Rail across the top of a cabinet frame, behind the front hatch. 20 a year.

- Datum: x right from the machine's centre line, z up from the floor.
- It joins two steel top rails, 40 mm high (z 1,018 to 1,058), whose facing sides are at x −625 and 530.
- The deck sheet lies on top. Its M5 stud at x 0 reaches down to z 1,048, and may be 2.5 mm off in any direction. The nut has an 18 mm washer and goes on from below.
- In front: 40 mm square ties at x ±345, the hatch's seal, and a safety switch at x −200, z 1,036, with two M4 screws 22 mm apart, side by side.
- Behind: a 10 mm steel plate for two monitors, at x −625 to −520.
- Probe cards slide through beneath, with their tops at z 994.
- Load: deck, monitors and leaning hands.

Between the deck and the passing cards there are 64 mm. A 40 × 40 × 3 mm tube, level with the top rails, leaves 24 mm over the cards. It is S235, sawn to 625 + 530 = 1,155 mm and welded between the rails.

The deck's stud needs room to float. The upper wall has a 10 mm hole, which is 5 mm plus 2.5 mm on each side. The lower wall has a 24 mm hole, so that the 18 mm washer nut and its socket can follow the stud. The nut then clamps against the inside of the upper wall, and nothing shows on the deck.

Two M4 threads in the front wall hold the switch; 3 mm gives them four turns.

Leaning does little: 100 N at mid-length bends the tube 0.16 mm, even if its ends could turn freely and the ties gave no help.

The model, in build123d:

```python
"""Front cross rail."""

import math
from typing import NamedTuple
from build123d import *

UP, DOWN, LEFT, RIGHT, FRONT, BACK = (0, 0, 1), (0, 0, -1), (-1, 0, 0), (1, 0, 0), (0, -1, 0), (0, 1, 0)
CUT = Mode.SUBTRACT
T = 2  # sheet, and its inside bend radius
PITCH = {2.5: 0.45, 3: 0.5, 4: 0.7, 5: 0.8, 6: 1, 8: 1.25, 10: 1.5, 12: 1.75, 16: 2, 30: 3.5}
CAP = "ISO4762"
STUD = "STUD"


def pm(half, centre=0):
    """Two places, half to each side of centre."""
    return centre - half, centre + half


def inset(span, by=2 * T):
    """A span drawn in at both ends, as a rule to what stays flat between two bends."""
    return span[0] + by, span[1] - by


def rect(us, vs, radius=0):
    return [(us[0], vs[0], radius), (us[1], vs[0], radius), (us[1], vs[1], radius), (us[0], vs[1], radius)]


def grid(xs, ys, zs):
    xs, ys, zs = (v if isinstance(v, tuple) else (v,) for v in (xs, ys, zs))
    return [(x, y, z) for x in xs for y in ys for z in zs]


def seat(at, out, along=None):
    """A place whose z axis points out of a face."""
    return Location(Plane(origin=at, x_dir=along, z_dir=out))


class Screws(NamedTuple):
    """Like screws of one joint. grip is what they pass before the thread; seats are where their heads bear."""
    m: float
    length: float
    grip: float
    seats: list
    kind: str

    @property
    def size(self):
        return f"{self.kind} M{self.m}x{self.length}"

    def on(self, *places):
        return self._replace(seats=[place * at for place in places for at in self.seats])

    def also(self, out, points):
        return self._replace(seats=self.seats + [seat(p, out) for p in points])


def screws(m, length, grip, out, points, kind=CAP):
    return Screws(m, length, grip, [seat(p, out) for p in points], kind)


DECK_Z = 1060
UNDER_DECK_Z = DECK_Z - T
LEFT_X = -715
RIGHT_X = 620
REAR_Y = 1385
BAY_SEAM_Y = 735
TUBE = 40
TUBE_WALL = 3
TOP_RAIL_W = 60
PANEL_DEPTH = 30
TOP_RAIL_Z = UNDER_DECK_Z - TUBE / 2
POST_TOP = UNDER_DECK_Z - TUBE
POST_X = (LEFT_X + PANEL_DEPTH + TUBE / 2, RIGHT_X - PANEL_DEPTH - TUBE / 2)
TOP_RAIL_X = (POST_X[0] + 10, POST_X[1] - 10)
POST_Y = (-440, BAY_SEAM_Y, REAR_Y - T - TUBE / 2)
TOP_CROSS_Y = (-540, 765, POST_Y[2])
COVER_FLOAT, WASHER_NUT_D = 2.5, 18  # each way, for the scatter of the weldment
COLUMN_X = 418
COLUMN_Y = -415
INTERLOCKS = [seat((-200, TOP_CROSS_Y[0] - 20, TOP_RAIL_Z - 2), FRONT, RIGHT), seat((-670, 900, POST_TOP), DOWN, BACK), seat((COLUMN_X, COLUMN_Y + 45, 968), BACK, LEFT)]
TOP_STUDS = screws(5, 12, 5, UP, grid((POST_X[0] + 22, POST_X[1] - 22), (-600, 0, 660), DECK_Z) + grid(0, TOP_CROSS_Y[0], DECK_Z), STUD)
INTERLOCK_FEET = screws(4, 20, 13, UP, grid(pm(11), 0, 13))
INTERLOCK_SCREWS = INTERLOCK_FEET.on(*INTERLOCKS)


def datum(x, y, z):
    """A piece dimensioned in the machine's coordinates, with its own origin at this point."""
    return Locations((-x, -y, -z))


def outline(points):
    """A face inside the corners (u, v) or (u, v, radius)."""
    runs = []
    for before, here, after in zip(points[-1:] + points[:-1], points, points[1:] + points[:1]):
        corner, radius = Vector(here[:2]), here[2] if len(here) > 2 else 0
        a, b = (Vector(before[:2]) - corner).normalized(), (Vector(after[:2]) - corner).normalized()
        half = math.radians(a.get_angle(b)) / 2
        leg = radius / math.tan(half)
        runs.append([corner + a * leg, corner + (a + b).normalized() * (radius / math.sin(half) - radius), corner + b * leg] if radius else [corner])
    edges = []
    for run, following in zip(runs, runs[1:] + runs[:1]):
        if len(run) == 3:
            edges.append(Edge.make_three_point_arc(*run))
        if (run[-1] - following[0]).length > 1e-6:
            edges.append(Edge.make_line(run[-1], following[0]))
    return Face(Wire(edges))


def prism(axis, span, points, mode=Mode.ADD):
    """Extrudes an outline over a span of an axis. Its corners are (y, z) for X, (x, z) for Y and (x, y) for Z."""
    plane, way = {"X": (Plane.YZ, RIGHT), "Y": (Plane.XZ, BACK), "Z": (Plane.XY, UP)}[axis]
    sketch = Pos(Vector(way) * min(span)) * (plane * outline(points))
    add(Solid.extrude(sketch, Vector(way) * abs(span[1] - span[0])), mode=mode)


def along_screws(joint, d, start, end):
    add([at * Pos(0, 0, -end) * Solid.make_cylinder(d / 2, end - start) for at in joint.seats], mode=CUT)


def tap(*joints):
    """Threads that go two pitches past each screw, and the core drill three more."""
    for joint in joints:
        pitch = PITCH[joint.m]
        along_screws(joint, joint.m, joint.grip, joint.length + 2 * pitch)
        along_screws(joint, round(joint.m - pitch, 1), joint.grip, joint.length + 5 * pitch)


def tube(axis, span, u, v, w=TUBE, h=TUBE, wall=TUBE_WALL):
    prism(axis, span, rect(pm(w / 2, u), pm(h / 2, v), wall + 1))
    prism(axis, span, rect(pm(w / 2 - wall, u), pm(h / 2 - wall, v), 1), CUT)


def nut_pockets(*joints):
    """Wide holes in which the cover's studs float, with a way for nut and socket through the tube's lower wall."""
    for joint in joints:
        along_screws(joint, joint.m + 2 * COVER_FLOAT, 0, joint.grip)
        along_screws(joint, WASHER_NUT_D + 2 * COVER_FLOAT + 1, TUBE / 2, TUBE + T)


with BuildPart() as p, datum(0, TOP_CROSS_Y[0], TOP_RAIL_Z):
    tube("X", inset(TOP_RAIL_X, TOP_RAIL_W / 2), TOP_CROSS_Y[0], TOP_RAIL_Z)
    nut_pockets(TOP_STUDS)
    tap(INTERLOCK_SCREWS)

result = p.part
```
